Slag and small offcuts fall through a laser cutter's table and must slide into a drawer below; this wall closes the outer side of one hopper. It is welded to the upright inner face of a side tube, in a bay 1040 mm long, and must lead to a mouth whose edge lies 418 mm in from that face and 460 mm below the tube's top. The neighbouring end walls slope too: at the mouth's level they have come in 130 mm from one end of the bay and 550 mm from the other. Pieces land hot, and some have sharp corners. Yearly quantity: 600.

One bent plate can be both the fixing and the slide. An upright flange 45 mm high lies on the tube, 20 mm below its top, and the plate then slopes down by 395 mm over 418 mm, which is 43°.

The two end walls cut across the slope, so the blank is a lopsided trapezoid: 1022 mm long at the flange and 372 mm at the mouth. Its ends stop 9 mm short of the bay's ends.

The end walls keep the same 9 mm from this wall. If its slanted edges kept 9 mm from them too, each corner would stay open: a slot from flange to mouth, 4 to 5 mm wide just below the bend and 8 to 10 mm at the mouth. Slag and the smallest offcuts slide into that corner, and most of what drops through would land hot on the floor beside the drawer. So the slanted edges run on, and at the mouth they lie 6 mm past the corner, under the end walls, which are laid in after this wall. They can't go much further: the longer edge passes the drawer's guide, welded in before it, with 3 mm to spare. That leaves a gap of about 3 mm at most, and up to 5 mm in the first 20 mm below the bend. A weld along each corner, from bend to mouth, closes it. Above the bend the corner stays open, but a tube of the frame lies 20 mm over it and keeps the slag off.

I take 3 mm S235. It is laser-cut with its slanted ends, bent once, welded in and painted with the bed. A laser cuts the uneven outline as easily as a straight one, so the offset mouth adds no work here.

The part in CadQuery (millimetres):

```python
"""Hopper side, from its bend: x = 0 is the tube's inner face, y = 0 the bay's middle, and z = 0 lies 65 below the tube's top. The end wall that comes in 550 is at +y."""

from math import hypot
import cadquery as cq

STOUT = 3
CROSS_TUBE = (100, 150, 6)
CELL = 1140
CELL_CLEAR = CELL - CROSS_TUBE[0]
HOPPER_TOP, HOPPER_KNEE, HOPPER_MOUTH, SIDE_RUN, LONG_RUN, SHORT_RUN, MITRE_GAP = 605, 560, 165, 418, 550, 130, 9
LAP, CUT_START = 6, 20  # how far the mouth's ends pass under the end walls, for the corner welds, yet clear of the drawer's guide; from the bend down to the slanted edges


def hopper_wall(run, half, mitres):
    """Its flange lies on x = 0 and it slopes toward +x. mitres: (y of the end, way along y, how far the lower corner is cut back)."""
    drop = HOPPER_KNEE - HOPPER_MOUTH
    slope = hypot(run, drop)
    top = HOPPER_TOP - HOPPER_KNEE
    inner = (STOUT, STOUT * run / (slope + drop))  # the bend's inner corner

    wall = (
        cq.Workplane("XZ")
        .polyline([
            (0, top),
            (0, 0),
            (run, -drop),
            (run + STOUT * drop / slope, -drop + STOUT * run / slope),
            inner,
            (STOUT, top),
        ])
        .close()
        .extrude(half, both=True)
    )
    # The inner radius is the sheet's thickness
    wall = wall.edges("|Y").edges(cq.selectors.NearestToPointSelector((inner[0], 0, inner[1]))).fillet(STOUT)
    wall = wall.edges("|Y").edges(cq.selectors.NearestToPointSelector((0, 0, 0))).fillet(2 * STOUT)

    sheet = cq.Plane(origin=(0, 0, 0), xDir=(run, 0, -drop), normal=(drop, 0, run))
    for y, way, back in mitres:
        corner = (
            cq.Workplane(sheet)
            .polyline([
                (CUT_START, y),
                (slope, y - way * back),
                (slope + 5, y - way * back),
                (slope + 5, y + way * 5),
                (CUT_START, y + way * 5),
            ])
            .close()
            .extrude(10, both=True)
        )
        wall = wall.cut(corner)
    return wall


half = CELL_CLEAR / 2 - MITRE_GAP

result = hopper_wall(SIDE_RUN, half, [(half, 1, LONG_RUN - MITRE_GAP - LAP), (-half, -1, SHORT_RUN - MITRE_GAP - LAP)])
```
